The moving arm of a table lamp slides 290 mm and turns in a column, and holds the lamp's head out to one side. With its foot at 0, it runs in two 12.9 mm bearings, takes a ring 12 mm tall tapped 1/2-28 UNEF at the foot, and has to stay straight up to 405.5 mm, where the collar's top comes when it is lowered; its other end lies level, 457.5 mm up and 110.5 mm out, in a 12.8 mm brazed seat. A cord in a 7.4 mm braid passes through it, an 8 mm fixed sleeve enters from below, and 50 N may press on the head 229 mm out. Yearly need: 3,000, with a brass finish.

One mild steel tube, 12.7 mm across, does the whole job with a single bend. It is plated after the head is brazed on.

The wall is 1.5 mm. Bending at the collar is 50 x 229 = 11,450 N mm, and with a section modulus of 133 mm³ that is 86 MPa. The wall also has to survive the thread: about 0.9 mm is left under its root, where a 1 mm wall would leave less than half that. The 9.7 mm bore clears both the braid and the fixed sleeve.

The bend's radius is 38 mm, three diameters. It starts at 419.5 mm, so 14 mm of straight tube still stands above the collar when the arm is down. The thread is 13 mm long and no larger than the tube, so collar and bearings can be slid on from the foot.

The part in CadQuery (millimetres):

```python
"""Arm."""

import cadquery as cq

BASE_H = 28.5
BASE_SINK = 4
FLOOR_Z = BASE_H - BASE_SINK
COLUMN_SEAT_L = 8
PLUG_TOP = FLOOR_Z + COLUMN_SEAT_L
ARM_D = 12.7  # its foot is threaded 1/2-28 UNEF
ARM_WALL = 1.5
ARM_BEND_R = 38
ARM_Z = 780  # axis of the level part, at full height
ARM_REACH = 106  # to the cup's back
ARM_IN = 4.5  # brazed so deep into the cup plate
STROKE = 290  # brings the level part's axis down to 490 above the table
FOOT_Z = PLUG_TOP + STROKE
ARM_RISE = ARM_Z - FOOT_Z
ARM_END = ARM_REACH + ARM_IN

path = (
    cq.Workplane("XZ")
    .moveTo(0, 0)
    .lineTo(0, ARM_RISE - ARM_BEND_R)
    .tangentArcPoint((ARM_BEND_R, ARM_RISE), relative=False)
    .lineTo(ARM_END, ARM_RISE)
)

arm = (
    cq.Workplane("XY")
    .circle(ARM_D / 2)
    .circle(ARM_D / 2 - ARM_WALL)
    .sweep(path)
)

result = arm
```
